This shaft links a safe's plastic knob to the crank behind the door. Measure along the axis from z = 0, the back of the knob's 12 mm hub; the safe's inside is negative.

- Bearing: steel bush with a 10 mm bore, from z −2 to −17.5. End play 0.3 to 0.5 mm.
- Crank: 4 mm thick, with a 7.1 mm square hole of corner radius 1. It is clamped by a 1.6 mm washer and an M6 lock nut 7 mm high.
- The knob is moulded onto the shaft's outer end; its hub is 15.5 mm tall.
- Normal abuse: 2 N m twist, 200 N pull.
- If someone forces the knob, the shaft must part outside the bush, well before the lock inside gives way at about 16 N m.
- 20,000 a year; greased, indoors.

The shaft has to be strong everywhere but at one chosen place. That place is the spigot inside the knob, 5.2 mm in diameter and 12 mm long. At 2 N m it sees 16 × 2000 / (π × 5.2³) = 72 MPa. It should shear at about 36.8 mm³ × 290 MPa = 10.7 N m, which remains to be tested. The 7 mm square behind the door is more than twice as strong in torsion, so the stump stays in the bush.

A 12 x 2 mm collar stops the shaft from being pushed in. The 9.9 mm journal is 15.9 mm long, 0.4 mm more than the bush, and its shoulder carries the crank. The square is 3.5 mm long, shorter than the crank is thick, so the nut clamps the crank and not the shaft. Ten millimetres of M6 thread take washer and nut.

Diameters step down from the collar both ways, which suits cold heading in C10C. Thread and knurl are rolled, and the shaft is zinc plated.

CAD program (FreeCAD, mm):

```python
"""Knob shaft."""

import FreeCAD as App
import Part
from FreeCAD import Vector

DOOR_T = 4
BUSH_L = 11
BUSH_PROUD = 0.5
END_PLAY = 0.4
CRANK_T = 4
CRANK_AT = BUSH_L + END_PLAY
SHAFT_D = 9.9
COLLAR = (12, 2)
SQUARE = 7
SQUARE_R = 1
THREAD_L = 10
SPIGOT_D, SPIGOT_L = 5.2, 12  # the weak link: a forced knob twists off at about 10 N m, and the door stays locked
KNOB_Z = BUSH_PROUD + COLLAR[1]
SQUARE_L = CRANK_T - 0.5

SHAFT_SHOULDER = -KNOB_Z - DOOR_T - CRANK_AT

# crank seat
seat = Part.makeBox(
    SQUARE, SQUARE, SQUARE_L, Vector(-SQUARE / 2, -SQUARE / 2, SHAFT_SHOULDER - SQUARE_L)
)
upright = [e for e in seat.Edges if abs(e.Vertexes[0].Z - e.Vertexes[1].Z) > 1e-6]
seat = seat.makeFillet(SQUARE_R, upright)

# thread
thread = Part.makeCylinder(3, THREAD_L, Vector(0, 0, SHAFT_SHOULDER - SQUARE_L - THREAD_L))  # M6

# journal
journal = Part.makeCylinder(SHAFT_D / 2, -COLLAR[1] - SHAFT_SHOULDER, Vector(0, 0, SHAFT_SHOULDER))

# collar
collar = Part.makeCylinder(COLLAR[0] / 2, COLLAR[1], Vector(0, 0, -COLLAR[1]))

# knurled spigot
spigot = Part.makeCylinder(SPIGOT_D / 2, SPIGOT_L)

result = seat.multiFuse([thread, journal, collar, spigot]).removeSplitter()
Part.show(result)
```
